This bar hangs a linear motor's cast winding under a machine carriage. Datum: x from the middle plane, y from mid-winding toward the cable end, z up from the underside.

- Carriage: on z = 24.9, M6 at x ±16, seven at 60 pitch; on both sides, x ±25.4, M6 at z 17.9, twelve at 30 pitch. Rows centred on y = 0, threads 9 deep.
- Winding head, bonded in: 23.6 wide, 16.4 high, y ±191, 3 mm corners at the cable end. Its top has a spigot 14.8 wide, 1.5 high, y −175.9 to 184, with 5.1 mm corners and air holes needing 1.4 bar.
- Air fitting: M6 × 6, cable end.
- Wired posts: to x −16.8, z 4.5, y 115 to 165.
- Sensor board: x 7.8 to 24.4, z 1.6 to 2.6, y 151 to 183, wires above.
- Cables: 6.2 diameter, x ±15.3, z 4.6; a clamp 10 long and 4.6 high beyond y 191, two M3 at x ±6.
- Earth: M4 at x −17.5, y 90.
- Force: 2,195 N along y.

Everything here is pockets and threads in a straight bar, so it is milled from 6061-T6, which is light and carries heat to the carriage. Hard anodising protects it, with the threads and the earth seat masked bare.

The slot is 24 mm wide, for 0.2 mm of glue on each flank. Peak force shears that glue with about 0.2 MPa. The slot is open at the free end and closed at the cable end, 0.2 mm beyond the head.

Above it runs an air gallery 15 mm wide and 5.6 mm deep. Its walls centre the spigot with 0.1 mm a side, and the glued head closes it. It stops 14 mm short of the free end, leaving a land to seal there. The air inlet is drilled in from the cable end.

A 9 mm deep bay takes the posts and their wiring. The sensor board's pocket opens through the side, with a taller mouth for pouring resin. Half-round grooves with flared mouths lead the cables out.

CAD program (CadQuery, mm):

```python
"""Forcer bar."""

import math
import cadquery as cq

WIDTH = 50.8
M3, M4, M6 = (3, 0.5, 2.5), (4, 0.7, 3.3), (6, 1, 5)
M6_THREAD = 9
M6_DRILLED = 12
LEAD_IN, DRILL_POINT = 0.3, 140
FORCER_L = 382
RELIEF_L = 10
BAR_H = 24.9
BAR_EDGE = 0.4
BLADE_END = FORCER_L / 2
BAR_END = BLADE_END + RELIEF_L
TOP_ROWS, TOP_PITCH, TOP_PAIRS = 32, 60, 7
SIDE_DROP, SIDE_PITCH, SIDE_HOLES = 7, 30, 12
JIG_D, JIG_DEPTH, JIG_ROWS, JIG_SPAN = 3, 3, 38, 200  # they locate the bar while the blade is bonded in
SLOT_W, SLOT_H, SLOT_END, POCKET_R = 24, 16.4, BLADE_END + 0.2, 3.2
GALLERY_W, GALLERY_TOP, GALLERY_FROM, GALLERY_R = 15, 22, -177, 5.2  # cooling air; its walls are also the pilot of the blade
INLET_THREAD, INLET_DRILLED = 8, 13
GROOVE_D = 6
CABLE_X = 15.3
CLAMP_H = 4.6
MOUTH_D, MOUTH_FLARE = 8, 0.7  # a ball of this size flares the mouths of the grooves in bar and clamp
JACKET_END = BLADE_END - 5  # the jackets run on past the clamp, and are anchored in the potting
CLAMP_SCREW_X = 6
CLAMP_THREAD = 7
CLAMP_DRILLED = 9
CLAMP_Y = BLADE_END + RELIEF_L / 2
HALL_Y, HALL_BAY_L, HALL_BAY_H, HALL_R = BAR_END - 34, 43, 7.8, 2.6
HALL_STEP_X, HALL_STEP_L, HALL_STEP_H = 20.2, 38, 13  # the bay's higher mouth, where its potting is poured
LEAD_BAY_X, LEAD_BAY_FROM, LEAD_BAY_TO, LEAD_BAY_H = -23.8, 84, 188, 9
EARTH_X = -17.5
EARTH_Y = 90
EARTH_THREAD = 8
EARTH_DRILLED = 10.2


def row(count, pitch):
    """Evenly spaced places, centred on zero."""
    return [(k - (count - 1) / 2) * pitch for k in range(count)]


TOP_PLACES = [(x, y, BAR_H) for x in row(2, TOP_ROWS) for y in row(TOP_PAIRS, TOP_PITCH)]
JIG_PLACES = [(x, y, BAR_H) for x in row(2, JIG_ROWS) for y in row(2, JIG_SPAN)]
SIDE_YS, SIDE_Z = row(SIDE_HOLES, SIDE_PITCH), BAR_H - SIDE_DROP
GROOVE_PLACES = [(x, 0) for x in row(2, 2 * CABLE_X)]
MOUTH_Y = BAR_END + math.sqrt((MOUTH_D / 2) ** 2 - (GROOVE_D / 2 + MOUTH_FLARE) ** 2)
UP = (0, 0, 1)
DOWN = (0, 0, -1)
AHEAD = (0, 1, 0)


def facing(way, point):
    """A place on a face that looks that way."""
    return cq.Plane(origin=point, normal=way).location


def point_height(d):
    return d / 2 / math.tan(math.radians(DRILL_POINT / 2))


def hole(*steps):
    """The room of a stepped hole below z = 0; each step is (diameter, depth)."""
    mouth, (last, bottom) = steps[0][0] / 2, steps[-1]
    corners, top = [(0, 0), (mouth + LEAD_IN, 0)], LEAD_IN
    for d, depth in steps:
        corners += [(d / 2, -top), (d / 2, -depth)]
        top = depth
    corners.append((0, -bottom - point_height(last)))
    return cq.Workplane("XZ").polyline(corners).close().revolve(360, (0, 0, 0), (0, 1, 0))


def tapped(size, thread, drilled):
    return hole((size[0], thread), (size[2], drilled))


def placed(room, way, points):
    """Copies of a hole's room, sunk into a face that looks that way."""
    return cq.Workplane("XY").newObject([room.val().moved(facing(way, p)) for p in points])


def window(x0, x1, y0, y1, radius, plane="XY", origin=(0, 0, 0)):
    """A rectangle with round corners between these edges."""
    return (
        cq.Workplane(plane, origin=origin)
        .center((x0 + x1) / 2, (y0 + y1) / 2)
        .rect(x1 - x0 - 2 * radius, y1 - y0 - 2 * radius)
        .offset2D(radius)
    )


SLOT = (-SLOT_W / 2, SLOT_W / 2, -BLADE_END - RELIEF_L, SLOT_END)
GALLERY = (-GALLERY_W / 2, GALLERY_W / 2, GALLERY_FROM, SLOT_END)
LEAD_BAY = (LEAD_BAY_X, -SLOT_W / 2 + 2 * POCKET_R, LEAD_BAY_FROM, LEAD_BAY_TO)
HALL_STEP, HALL_BAY = (HALL_STEP_L, HALL_STEP_H, HALL_STEP_X), (HALL_BAY_L, HALL_BAY_H, SLOT_W / 2 - 0.5)


def bar_blank():
    return (
        cq.Workplane("XY", origin=(0, RELIEF_L / 2, 0))
        .box(WIDTH, FORCER_L + RELIEF_L, BAR_H, centered=(True, True, False))
        .edges()
        .chamfer(BAR_EDGE)
    )


def jacket_way(x):
    """The channel in which a lead runs from the clamp into its bay."""
    return (
        cq.Workplane("XZ", origin=(x, BLADE_END, 0))
        .slot2D(2 * CLAMP_H + GROOVE_D, GROOVE_D, 90)
        .extrude(BLADE_END - JACKET_END)
    )


def lead_bay():
    return window(*LEAD_BAY, POCKET_R).extrude(LEAD_BAY_H).union(jacket_way(-CABLE_X))


def hall_bay():
    room = jacket_way(CABLE_X)
    for length, height, floor in (HALL_BAY, HALL_STEP):
        room = room.union(
            window(
                HALL_Y - length / 2, HALL_Y + length / 2, -height, height, HALL_R,
                plane="YZ", origin=(floor, 0, 0),
            ).extrude(WIDTH)
        )
    return room


bar = bar_blank()

# Slot for the blade's head, and the ways of the leads
bar = bar.cut(window(*SLOT, POCKET_R).extrude(SLOT_H))
bar = bar.cut(
    cq.Workplane("XZ", origin=(0, -BLADE_END, 0))
    .polyline([
        (-SLOT_W / 2 - LEAD_IN, 0),
        (SLOT_W / 2 + LEAD_IN, 0),
        (SLOT_W / 2, LEAD_IN),
        (-SLOT_W / 2, LEAD_IN),
    ])
    .close()
    .extrude(-BLADE_END - JACKET_END)
)
bar = bar.cut(lead_bay()).cut(hall_bay())
bar = bar.cut(
    cq.Workplane("XY", origin=(0, CLAMP_Y, 0))
    .box(WIDTH, RELIEF_L, CLAMP_H, centered=(True, True, False))
)
bar = bar.cut(
    cq.Workplane("XZ", origin=(0, BAR_END, CLAMP_H))
    .pushPoints(GROOVE_PLACES)
    .circle(GROOVE_D / 2)
    .extrude(RELIEF_L)
)
bar = bar.cut(
    cq.Workplane("XY", origin=(0, MOUTH_Y, CLAMP_H))
    .pushPoints(GROOVE_PLACES)
    .sphere(MOUTH_D / 2)
)

# Cooling air: gallery and inlet
bar = bar.cut(window(*GALLERY, GALLERY_R).extrude(GALLERY_TOP))
bar = bar.cut(placed(tapped(M6, INLET_THREAD, INLET_DRILLED), AHEAD, [(0, BAR_END, SIDE_Z)]))

# Holes for the host's carriage: ISO M6, 9 deep
carriage_hole = tapped(M6, M6_THREAD, M6_DRILLED)
bar = bar.cut(placed(carriage_hole, UP, TOP_PLACES))
for way in (-1, 1):
    bar = bar.cut(placed(carriage_hole, (way, 0, 0), [(way * WIDTH / 2, y, SIDE_Z) for y in SIDE_YS]))
bar = bar.cut(placed(hole((JIG_D, JIG_DEPTH)), UP, JIG_PLACES))

# Holes for the cable clamp and the earth lug
bar = bar.cut(
    placed(
        tapped(M3, CLAMP_THREAD, CLAMP_DRILLED),
        DOWN,
        [(x, CLAMP_Y, CLAMP_H) for x in row(2, 2 * CLAMP_SCREW_X)],
    )
)
bar = bar.cut(placed(tapped(M4, EARTH_THREAD, EARTH_DRILLED), DOWN, [(EARTH_X, EARTH_Y, LEAD_BAY_H)]))

result = bar
```
